Where cables enter and leave a steel tube they twist by half a turn each way, thousands of times a day, and the tube's edge would wear through their jackets. Each arm has one such tube with two ends, so we need 800 liners a year.

The tube's bore is 62, with a 1 to 1.5 mm chamfer at the mouth. At the narrower end its outside is 70, also chamfered 1 mm. Above that end there are 6.5 mm to the next part. The cables, one of 35, one of 14, one of 11 and two of 7, pack into a circle of 56. The liner must stay put without glue and must not creep into the tube.

Acetal slides well on cable jackets, takes no harm from grease and turns cleanly, so I part the liners off from tube stock. At 800 a year a mould isn't needed.

The bore is 58, which clears the 56 mm bundle, and the outside 62.6. That leaves a wall of 2.3 mm and a press of 0.6 in the steel, a strain of about 1 %. A press of 0.1 would be too little to stay put: at this diameter acetal shrinks about 0.006 mm more than steel for each degree, so it would be gone after cooling by 16 °C, and sooner as the plastic relaxes. The lower liner, whose collar hangs down, would then slip out of the tube. A press of 0.6 lasts through about 100 °C of cooling, or 50 °C once half of it has relaxed. Squeezed in, the bore is still 57.4 and clears the cables.

It reaches 40 mm in, for a long grip. A collar of 68 × 3 sits on the tube's end and stops it from creeping inward. It ends where the tube's outer chamfer begins, and uses about half of the free height.

The mouth has a 1.5 mm chamfer and the inner end 1 mm, so the cables meet no sharp edge.

CAD program (CadQuery, mm):

```python
"""Tube liner."""

import cadquery as cq

LINER = (58, 62.6, 68, 40)  # plastic, pressed into each end of that tube, so that the cables don't rub on steel: bore, outside, collar, length

bore, outside, collar, length = LINER

result = (
    cq.Workplane("XY")
    .circle(outside / 2)
    .extrude(-length)
    .union(cq.Workplane("XY").circle(collar / 2).extrude(3))
    .faces(">Z")
    .workplane()
    .hole(bore)
    .faces("<Z")
    .edges(cq.selectors.RadiusNthSelector(0))
    .chamfer(1)
    .faces("<Z")
    .edges(cq.selectors.RadiusNthSelector(-1))
    .chamfer(0.5)
    .faces(">Z")
    .edges(cq.selectors.RadiusNthSelector(-1))
    .chamfer(0.5)
    .faces(">Z")
    .edges(cq.selectors.RadiusNthSelector(0))
    .chamfer(1.5)
)
```
